Needed 300 times a year, this small link joins two cords in a prize crane: the 0.8 mm winch cord is tied to its top, and below it hangs a steel eye 1.5 mm thick and 4 mm wide with a 2.2 mm hole, which must fold freely to the side. Near the top of the lift the link travels up a 7.5 mm bore without catching. It carries up to 40 N, and a fitter must be able to close it through the eye at assembly and open it again for service.

An oval of 1.2 mm wire passes the 2.2 mm hole with room for the eye to swing. It measures 6.4 mm across and 9.2 mm overall, which leaves about 0.5 mm on each side in the bore. The 4 mm between its legs takes the 1.5 mm eye and the knot.

To be opened and closed it needs a gap, which I put in the middle of one straight leg, away from both bows. Closed, the gap is 0.2 mm, so the 0.8 mm cord can't slip out.

The cut leg carries nothing, and the other takes the whole load off centre: 40 N × 2.6 mm / 0.17 mm³ is about 610 MPa in bending, plus 35 MPa of pull. Soft stainless wire would open at that. Spring-hard 301 holds it, and bends on a simple former.

The model, in build123d:

```python
"""Link. An oval of wire in the y-z plane; the middle of its lower bow is the origin."""

from build123d import *

LINK_WIRE, LINK_R, LINK_PITCH, LINK_BUTT = 1.2, 2.6, 8, 0.2


def level(z):
    """Sketch plane (x, y) that faces up."""
    return Plane.XY.offset(z)


def span(middle, width):
    return middle - width / 2, middle + width / 2


low, high, butt = LINK_R, LINK_PITCH - LINK_R, span(LINK_PITCH / 2, LINK_BUTT)
with BuildPart() as part:
    with BuildLine(Plane.YZ):
        Line((LINK_R, butt[1]), (LINK_R, high))
        CenterArc((0, high), LINK_R, 0, 180)
        Line((-LINK_R, high), (-LINK_R, low))
        CenterArc((0, low), LINK_R, 180, 180)
        Line((LINK_R, low), (LINK_R, butt[0]))
    with BuildSketch(level(butt[1])):
        with Locations((0, LINK_R)):
            Circle(LINK_WIRE / 2)
    sweep()

result = part.part
```
